A push-in air fitting with an M5 thread 3.5 mm long and a body up to 10 mm across must be attached, airtight at 5 bar, under the end plate of a small cylinder. The datum is the port's axis. The plate offers a bore 7 mm wide and 4 mm deep, a recess round it 11 mm wide and 1.15 mm deep for a 7 x 1.5 O-ring, and two M2.5 threads at y ±8. The cylinder's own axis lies at x -16. A neighbouring cap ends at x -7.25, and a sheet cover of 26 mm inner radius about the cylinder's axis must slide past. The lifter that uses it is built 300 times a year.

The cap is a plate 3.5 mm thick with a spigot, milled from 6061 in two set-ups. The spigot is 6.96 mm across and 3 mm long. It centres the cap and the O-ring. The M5 hole runs through both, and the plate's thickness alone holds all 3.5 mm of the fitting's thread.

The plate's flat face closes the O-ring's recess metal to metal, and the recess alone sets the squeeze. Over the 11 mm recess, 5 bar pushes with 95 mm² x 0.5 = 48 N, 24 N on each screw.

The outline starts as a 22 mm circle, which surrounds the screw holes at ±8 mm. Toward the neighbouring cap it is cut straight at 6.8 mm, leaving 0.45 mm. On the far side it follows a 25 mm radius about the cylinder's axis, 1 mm inside the sheet cover.

The part in OpenSCAD (millimetres):

```openscad
// Pipe cap.

$fn = 96;
eps = 0.01;

CLEAR_M2_5 = 2.9;
LEAD = 0.3;  // lead-in at bores and shaft ends
SLIP = 0.04;  // play of a pilot in its bore
PORT_X = 16;
CAP_T = 3.5;
CAP_SPIGOT_D = 7;
CAP_SPIGOT_L = 3;
PIPE_CAP_D = 22;
PIPE_CAP_FLAT = 6.8;
PIPE_CAP_RIM = 25;
PIPE_CAP_SCREWS = [[0, -8], [0, 8]];

module pipe_cap_outline() {
    intersection() {
        circle(d = PIPE_CAP_D, $fn = 192);
        translate([-PORT_X, 0])
            circle(PIPE_CAP_RIM, $fn = 360);
        translate([-PIPE_CAP_FLAT, -PIPE_CAP_D])
            square([PIPE_CAP_D, 2 * PIPE_CAP_D]);
    }
}

module spigot() {
    r = (CAP_SPIGOT_D - SLIP) / 2;
    rotate_extrude()
        polygon([
            [0, -eps],
            [r, -eps],
            [r, CAP_SPIGOT_L - LEAD],
            [r - LEAD, CAP_SPIGOT_L],
            [0, CAP_SPIGOT_L]
        ]);
}

module through_hole(d) {
    translate([0, 0, -CAP_T - eps])
        cylinder(d = d, h = CAP_T + CAP_SPIGOT_L + 2 * eps);
}

difference() {
    union() {
        translate([0, 0, -CAP_T])
            linear_extrude(CAP_T)
                pipe_cap_outline();
        spigot();
    }
    through_hole(5);  // M5 air port
    for (p = PIPE_CAP_SCREWS)
        translate(p)
            through_hole(CLEAR_M2_5);
}
```
